A greased roller chain drives a sweeping rotor just above wet beach sand. It needs a cover that keeps sand out and comes off easily.

Datum: the rotor's axis, x along the chain, heights from the side plate that carries it all. The chain reaches 66 mm round the rotor's axis and 36 mm round the motor's, which can be set from x = 260 to 268. Its pins end 26 mm above the plate.

Two posts with M6 threads stand inside the chain loop at x = 95 and 175; their faces are 29 mm up. The cover closes on a foam frame, 5 mm up when squeezed. The frame is 8 mm wide and measures 411 x 154 outside, centred at x = 128.5.

A chassis member passes 36 mm from the plate. At full depth the sand lies 136 mm below the rotor's axis. 20 a year.

The cover carries no load, but it lives in salt sand, so I make it from 1 mm stainless: a shallow tray cut and folded from one blank. Its corners are then welded tight, since an open corner would let in what the foam keeps out. At 20 a year a drawing tool makes no sense.

The tray is 405 x 148 mm, so its edge lands within the foam's width. Inside, that leaves nearly 7 mm round the large chain wheel and ample room past the motor's wheel at its furthest setting.

The floor rests on the two posts, and the walls make the tray 25 mm deep overall, which squeezes the foam to its set height. The chain's pins keep 3 mm from the floor. The outside is 30 mm from the plate, so low screw heads still clear the chassis. Two screws through 6.6 mm holes hold it. To come off, though, its edge must rise 24 mm to pass the two posts, and the chassis leaves it only 6. So it doesn't come off in place: the whole intake, side plate and drive together, must first be drawn out of the chassis to the front. Only then is the cover a matter of two screws.

That isn't easy, so this cover misses the brief. Its build must change: the walls are fixed tight to the plate, and only a stiff flat lid comes off, with the foam between. A flat lid has no edge to lift over the posts, so once the robot's hood is off it slides out to the front through those 6 mm. To let key and screw through, the robot's side wall needs a plugged hole opposite each screw, and the chassis member, which hides one of them, a plain one.

The model, in OpenSCAD:

```openscad
// Chain guard. The origin is the middle of the floor's outside, at x = 128.5 from the rotor's axis and 30 up from the side plate; z points to the plate.

$fn = 96;

CLEAR_6 = 6.6;

CASE_SIZE = [405, 148, 25];
CASE_T = 1;
GUARD_POSTS = [95, 175];
CASE_MID = (CASE_SIZE[0] - CASE_SIZE[1]) / 2;
eps = 1;

// Drills that go so deep into the face at each place.
module drills(places, d, depth = 8) {
    for (place = places)
        translate([place[0], place[1], -depth])
            cylinder(d = d, h = 2 * depth);
}

// Area with its foot on the x axis and both lower corners rounded.
module trough(w, h, r) {
    hull() {
        for (x = [r - w / 2, w / 2 - r])
            translate([x, r])
                circle(r);
        translate([-w / 2, h - 1])
            square([w, 1]);
    }
}

// Sheet of thickness t, folded up at x = -w / 2 and w / 2 with inside radius r.
// leg: [z, e] from the rim to the floor, and how far the sheet reaches there to either side along y.
module bent(w, h, leg, t, r) {
    side = [
        [leg[0][1], h + eps],
        for (c = leg) [c[1], c[0]],
        [leg[len(leg) - 1][1], -eps]
    ];
    intersection() {
        rotate([90, 0, 0])
            linear_extrude(2 * leg[0][1] + 2 * eps, center = true)
                difference() {
                    trough(w, h, r + t);
                    translate([0, t])
                        trough(w - 2 * t, h, r);
                }
        rotate([90, 0, 90])
            linear_extrude(w + 2 * eps, center = true)
                polygon([
                    for (p = side) p,
                    for (i = [len(side) - 1 : -1 : 0]) [-side[i][0], side[i][1]]
                ]);
    }
}

// Floor and four walls from one blank.
// The corners are welded tight; here they stand 0.2 open, and about 4 at the foot, where the bends need relief.
module folded_box(w, d, h, t) {
    r = 2 * t;
    back = r + t + 1;
    function leg(span, gap) = [
        [h, span - gap], [back + 4, span - gap],
        [back + 1, span - back], [0, span - back]
    ];

    bent(w, h, leg(d / 2, t + 0.2), t, r);
    rotate([0, 0, 90])
        bent(d, h, leg(w / 2, 0), t, r);
}

difference() {
    folded_box(CASE_SIZE[0], CASE_SIZE[1], CASE_SIZE[2], CASE_T);
    drills([for (x = GUARD_POSTS) [x - CASE_MID, 0]], CLEAR_6, 3);
}
```
